A sliding pin locks each pallet of a sheet cutter in its place along the machine. We need the part that guides this pin and carries its air cylinder, 200 a year.

All distances are from the machine's middle, along the pin's axis. The part stands on the bed's inner wall, whose outer face is at 1,482 mm and which has a 22 hole for the pin. At its other end it carries the cylinder's mounting flange, whose inner face is at 1,688.

The pin is 20 in diameter and moves 50. When locked, its full diameter reaches back to 1,642, and its nose enters the pallet's side at 1,360. The nose tapers to 12, and the pallet's slot is 20.5 wide. The cylinder pushes with up to 1,870 N. Metal dust is about.

What matters is where the pin's nose arrives, 122 mm beyond the last point that can hold it. So the guide fills the whole space between wall and flange: 206 long, of which 160 still hold the pin when it is locked.

The bore is 20.5. That play lets the pin stray 0.25 + 0.5 / 160 x 122 = 0.6 mm at the pallet's face. The tapered nose can catch the slot 4.25 off centre, so most of that is left for the pallet's own stopping error. A guide of only 50 would let the pin stray 1.5.

It is S235 bar, which welds to wall and flange. The outside stays at the bar's 40; only the ends are faced, and the bore is drilled from both. The cylinder's thrust is a small load: 1,870 N / 927 mm² = 2 MPa.

The part in CadQuery (millimetres):

```python
"""Lock sleeve. z = 0 is the flange's outer face, on which the cylinder seats, 1,700 from the machine's middle; z runs toward the middle."""

import cadquery as cq

BED_IN = 1470
WALL_T = 12
LOCK_PIN_D = 20
LOCK_FACE = 1700
LOCK_FLANGE_T = 12

span = (LOCK_FLANGE_T, LOCK_FACE - (BED_IN + WALL_T))

result = (
    cq.Workplane("XY", origin=(0, 0, span[0]))
    .circle(40 / 2)
    .circle((LOCK_PIN_D + 0.5) / 2)
    .extrude(span[1] - span[0])
)
```
